This is the still vacuum wall of a magnetic rotary feedthrough, 150 a year. Distances run rearward from its front CF63 face (ISO 3669; M5 bracket holes on 96 between the bolts).

Inside, in vacuum: two 72 mm bearings at 4 to 22 with 0.15 float, behind a 0.8 spiral ring (groove 74); a 69.3 mm magnet rotor; a 68 x 7 bearing at 117, then a wave spring 3.5 high; a 61 mm nut to 131. The rotor enters from the front.

Outside: 80 mm bearings between 57.4 and 117.4, a 2.5 spring, and 1 mm spiral rings at both ends (groove 77.8). Magnets 81.4 apart pass over the rear end. A brake wedge with 25 degree flanks presses at 126.8, its tip 2.9 wide at radius 38. A separate M80 x 1 flange, face at 155, surrounds your rear knife edge; its lock screws bear at 136.8.

M8 heads with 13 mm washers need room behind the front flange. Loads: 10 kN at the front bearings, 1 bar, 250 °C bakes.

The wall must pass a magnetic field and hold ultra-high vacuum, so it is 316L, turned from one billet with no weld to leak. It is then drilled, tapped and electropolished.

Everything outside slides on from the rear, so the outside stays at 79.95 from the bearing seats to the thread. Inside, a 70 bore clears the rotor by 0.35. That leaves a wall of 5, where 1 bar makes only 0.1 x 40 / 5 = 0.8 MPa. Bearing bores are 0.03 over size, so that outer rings can slide, and a short cone leads the rear bearing into its seat.

The brake's vee has its floor at 75, which leaves 3.5 of metal over the 68.03 bore. The neck is 79: half of 92.2 - 79 is 6.6, just enough for a 13 mm washer. The rear knife edge stands on a 78.7 lip, clear of the thread, and a 4.4 wide relief gives the thread its run-out and the lock screws a seat.

The part in build123d (millimetres):

```python
"""Body."""

from math import radians, tan
from build123d import *

LENGTH, OUTSIDE_D = 155, 114
EDGE = 0.3  # broken edges
FIT = 0.05  # slip fits; it comes off the inner piece
EASY = 0.03  # G7 bores round standing bearing rings
M3, M4, M5, M8, M55, M80 = 3, 4, 5, 8, 55, 80
PITCH = {M3: 0.5, M4: 0.7, M5: 0.8, M8: 1.25, M55: 1, M80: 1}
CLEAR = {M4: 4.3, M8: 8.4}
FLANGE_T, BOLTS, BOLT_PCD = 17.4, 8, 92.2
RECESS_D, FLOOR_DEPTH = 82.5, 1.2
RECESS_FILLET = 0.5  # foot of the front recess wall
KNIFE_D, KNIFE_FOOT_D, KNIFE_DEPTH, KNIFE_ANGLE = 77.2, 76.8, 0.65, 20
KIT_PCD = 96  # M5 holes for a motor bracket
LEAK_W, LEAK_DEPTH, LEAK_ANGLE = 2, 1, 225  # leak-test grooves
THIMBLE_BEARING = SEAT_D, THIMBLE_BORE, THIMBLE_BEARING_W, *_ = 80, 100, 10, 5.5, 32
FRONT_BEARING = SHAFT_D, FRONT_SEAT_D, FRONT_BEARING_W, *_ = 55, 72, 9, 4.8, 32
REAR_BEARING = _, REAR_SEAT_D, REAR_BEARING_W, *_ = SHAFT_D, 68, 7, 3.5, 28
FRONT_BEARING_AT, REAR_BEARING_AT = 4, 117
PAIR_END_AT, PAIR_FLOAT = FRONT_BEARING_AT + 2 * FRONT_BEARING_W, 0.15
BORE_GROOVE_D = 74
BORE_RING_T = 0.8
BODY_GROOVE_D = 77.8
BODY_RING_T = 1
RING_PLAY = 0.2
SHAFT_SPRING = _, SHAFT_SPRING_H, _ = 62.4, 3.5, 4  # bore, fitted height, waves
THIMBLE_SPRING = _, THIMBLE_SPRING_H, _ = 80.4, 2.5, 6
NOSE_AT = FLANGE_T + 40
THIMBLE_L = 60
THIMBLE_END_AT = NOSE_AT + THIMBLE_L
HUB_BORE = 81
BAND_AT = 121
BAND_W = 11.6
BRAKE_AT = BAND_AT + BAND_W / 2
NUT_AT = REAR_BEARING_AT + REAR_BEARING_W
NECK_D, SEAT_AT = 79, 55
WALL_BORE = 70  # outside, the wall keeps the seats' size and guides the thimble on
BODY_RINGS_AT = NOSE_AT - BODY_RING_T, THIMBLE_END_AT + THIMBLE_SPRING_H
BODY_GROOVES_AT = BODY_RINGS_AT[0], BODY_RINGS_AT[1] - RING_PLAY
BORE_RING_AT = FRONT_BEARING_AT - BORE_RING_T
THROAT_D, THROAT_AT = 62, NUT_AT + SHAFT_SPRING_H
PORT_D, PORT_AT = 64, LENGTH - 21.9
LIP_D, LIP_AT = 78.7, LENGTH - 1.6  # the rear knife edge stands clear of the thread
LOCK_AT = 136.8
LOCK_W = 4.4
LOCK_D = 78
THREAD_AT = LOCK_AT + LOCK_W / 2
VEE_D, VEE_W, VEE_FLANK = 75, 2.4, 25  # at its floor


def section(points):
    """Half section of a turned piece, from (diameter, z) corners."""
    with BuildSketch(Plane.XZ) as half:
        Polygon(*[(d / 2, z) for d, z in points], align=None)
    return half.sketch


def ring(bore, d, z0, z1, mode=Mode.ADD):
    revolve(section([(bore, z0), (d, z0), (d, z1), (bore, z1)]), Axis.Z, mode=mode)


def rims(builder, *diameters):
    """The circular edges of these diameters, from low z to high."""
    circles = builder.edges().filter_by(GeomType.CIRCLE).sort_by(Axis.Z)
    return [e for e in circles if any(abs(2 * e.radius - d) < 0.01 for d in diameters)]


def flank_depth(d):
    return KNIFE_DEPTH + (d - KNIFE_D) / 2 * tan(radians(KNIFE_ANGLE))


def knife_recess(bore):
    """The CF63 gasket recess as (diameter, depth) corners."""
    return [(bore, 0), (RECESS_D, 0), (RECESS_D, flank_depth(RECESS_D)),
            (KNIFE_D, KNIFE_DEPTH), (KNIFE_FOOT_D, FLOOR_DEPTH), (bore, FLOOR_DEPTH)]


def leak_groove():
    with Locations(Rot(0, 0, LEAK_ANGLE) * Pos(RECESS_D / 2 - 1, 0)):
        Box(OUTSIDE_D, LEAK_W, 2 * LEAK_DEPTH, align=(Align.MIN, Align.CENTER, Align.CENTER), mode=Mode.SUBTRACT)


def vee(d):
    """The brake's groove out to a diameter, as (diameter, z) corners about its middle."""
    mouth = VEE_W + (d - VEE_D) * tan(radians(VEE_FLANK))
    return [(d, mouth / 2), (VEE_D, VEE_W / 2), (VEE_D, -VEE_W / 2), (d, -mouth / 2)]


seat_d, shoulder_at = SEAT_D - FIT, PAIR_END_AT + PAIR_FLOAT
front_bore, rear_bore = FRONT_SEAT_D + EASY, REAR_SEAT_D + EASY
with BuildPart() as body:
    revolve(section([
        (front_bore, 0), (OUTSIDE_D, 0), (OUTSIDE_D, FLANGE_T), (NECK_D, FLANGE_T), (NECK_D, SEAT_AT - 1),
        (seat_d, SEAT_AT), (seat_d, LIP_AT - PITCH[M80]), (LIP_D, LIP_AT), (LIP_D, LENGTH), (PORT_D, LENGTH),
        (PORT_D, PORT_AT), (THROAT_D, PORT_AT), (THROAT_D, THROAT_AT), (rear_bore, THROAT_AT),
        (rear_bore, REAR_BEARING_AT - 1), (WALL_BORE, REAR_BEARING_AT - 3),
        (WALL_BORE, shoulder_at), (front_bore, shoulder_at)]), Axis.Z)
    chamfer(rims(body, OUTSIDE_D), EDGE)
    # Knife edges
    revolve(section(knife_recess(FRONT_SEAT_D)), Axis.Z, mode=Mode.SUBTRACT)
    fillet(rims(body, RECESS_D)[-1], RECESS_FILLET)
    revolve(section([(d, LENGTH - z) for d, z in knife_recess(PORT_D)]), Axis.Z, mode=Mode.SUBTRACT)
    # Brake vee, thread relief and ring grooves
    revolve(section([(d, BRAKE_AT + z) for d, z in vee(HUB_BORE)]), Axis.Z, mode=Mode.SUBTRACT)
    ring(LOCK_D, OUTSIDE_D, THREAD_AT - LOCK_W, THREAD_AT, Mode.SUBTRACT)
    for z in BODY_GROOVES_AT:
        ring(BODY_GROOVE_D, OUTSIDE_D, z, z + BODY_RING_T + RING_PLAY, Mode.SUBTRACT)
    ring(WALL_BORE, BORE_GROOVE_D, BORE_RING_AT, BORE_RING_AT + BORE_RING_T + RING_PLAY, Mode.SUBTRACT)
    with PolarLocations(BOLT_PCD / 2, BOLTS):
        Hole(CLEAR[M8] / 2)
    with PolarLocations(KIT_PCD / 2, BOLTS, 180 / BOLTS):
        Hole(M5 / 2)
    leak_groove()

result = body.part
```
